- Ties the free corner of a servo case to a load cell, so that the cell measures the servo's torque.
- Datum: the servo's output axis, x along the case, y toward the cell, z along the axis from the case's middle.
- Servo: a 2.5 mm pin through two case flanges at x 45.6, y 11. The flanges' inner faces are 27 mm apart. Between them the case body ends at x 42.4 and reaches y 15.5.
- Cell: flat face at y 22.65, M4 threads at x 47.5 and 62.5, z 0. The cell is mounted first, the servo after it.
- The servo stalls at 6 Nm, which puts 132 N on the pin along y, either way.
- Eight a year, indoors.

The force only has to travel from the pin to the cell's face, 12 mm away, so a small ABS print does it. It has a 6.5 mm foot under the cell and two ears, each 6 mm wide, down to the pin. At 26 mm overall it slips between the servo's flanges with 0.5 mm a side.

The pin bears on 12 mm of ear: 132 N / (2.5 × 12) = 4.4 MPa. I print the bracket on its front face, so that the layers run from foot to ears and carry the pull along them. Only under the pin, where 2.3 mm of ear is left, does a pull away from the cell work between layers: 132 N / (4 × 6 × 2.3) = 2.4 MPa of shear, which printed ABS bears easily. The pin holes are reamed in line for a press fit.

The M4 screw goes into the cell's nearer thread, from the servo's side. Its head is countersunk, because the servo's pin crosses 3.9 mm below the foot and a cap head is 4 mm high. The ears start 0.4 mm clear of the body's front.

CAD program (build123d, mm):

```python
"""Reaction bracket. Ties the servo's front corner to the free end of its torque cell; built about the servo's axis."""

from build123d import *

LEAD_IN = 0.3
CLEAR = {2: 2.4, 2.5: 2.7, 3: 3.4, 4: 4.5, 5: 5.5}
SERVO_CORE_FRONT = 42.4
SERVO_EYE = (45.6, 11)
SERVO_PIN_PRESS = 2.47
CELL = 12.7
CELL_HOLES = (20, 35)  # from the middle: M5 at the fixed end, M4 at the free one
CELL_X, CELL_REACH = 27.5, 29  # torque cells: middle ahead of and away from the servo's axis
REACTION_REAR, REACTION_FRONT, REACTION_T, REACTION_HALF, REACTION_EAR = 41, 54, 6.5, 13, 6
LOW = (Align.CENTER, Align.CENTER, Align.MIN)
UP, DOWN = (0, 0, 1), (0, 0, -1)


def block(xs, ys, zs, mode=Mode.ADD):
    with Locations((min(xs), min(ys), min(zs))):
        Box(*(abs(b - a) for a, b in (xs, ys, zs)), align=Align.MIN, mode=mode)


def boss(at, along, d, length, mode=Mode.ADD):
    with Locations(Plane(at, z_dir=along)):
        Cylinder(d / 2, length, align=LOW, mode=mode)


def sink(at, along, d, depth):
    """A 90 degree countersink or lead-in, d across at its mouth."""
    with Locations(Plane(at, z_dir=along)):
        Cone(d / 2, d / 2 - depth, depth, align=LOW, mode=Mode.SUBTRACT)


def bore(at, along, d, depth, lead=0):
    boss(at, along, d, depth, Mode.SUBTRACT)
    if lead:
        sink(at, along, d + 2 * lead, lead)


def pivot(x, y, d, half):
    """A hole in line through both cheeks, with a lead-in on either face."""
    bore((x, y, half), DOWN, d, 2 * half, LEAD_IN)
    sink((x, y, -half), UP, d + 2 * LEAD_IN, LEAD_IN)


top = CELL_REACH - CELL / 2
x, y = SERVO_EYE
with BuildPart() as bracket:
    block((REACTION_REAR, REACTION_FRONT), (top - REACTION_T, top), (-REACTION_HALF, REACTION_HALF))
    with BuildSketch(Plane.XY.offset(REACTION_HALF - REACTION_EAR), Plane.XY.offset(-REACTION_HALF)) as ear:
        Polygon((SERVO_CORE_FRONT + 0.4, y - 3.5), (REACTION_FRONT, y - 3.5), (REACTION_FRONT, top), (SERVO_CORE_FRONT + 0.4, top), align=None)
        fillet(ear.vertices().group_by(Axis.Y)[0].sort_by(Axis.X)[-1], 6)
    extrude(amount=REACTION_EAR)
    pivot(x, y, SERVO_PIN_PRESS, REACTION_HALF)
    seat = (CELL_X + CELL_HOLES[0], top - REACTION_T, 0)
    bore(seat, (0, 1, 0), CLEAR[4], REACTION_T)
    sink(seat, (0, 1, 0), 9, 2.5)

result = bracket.part
```
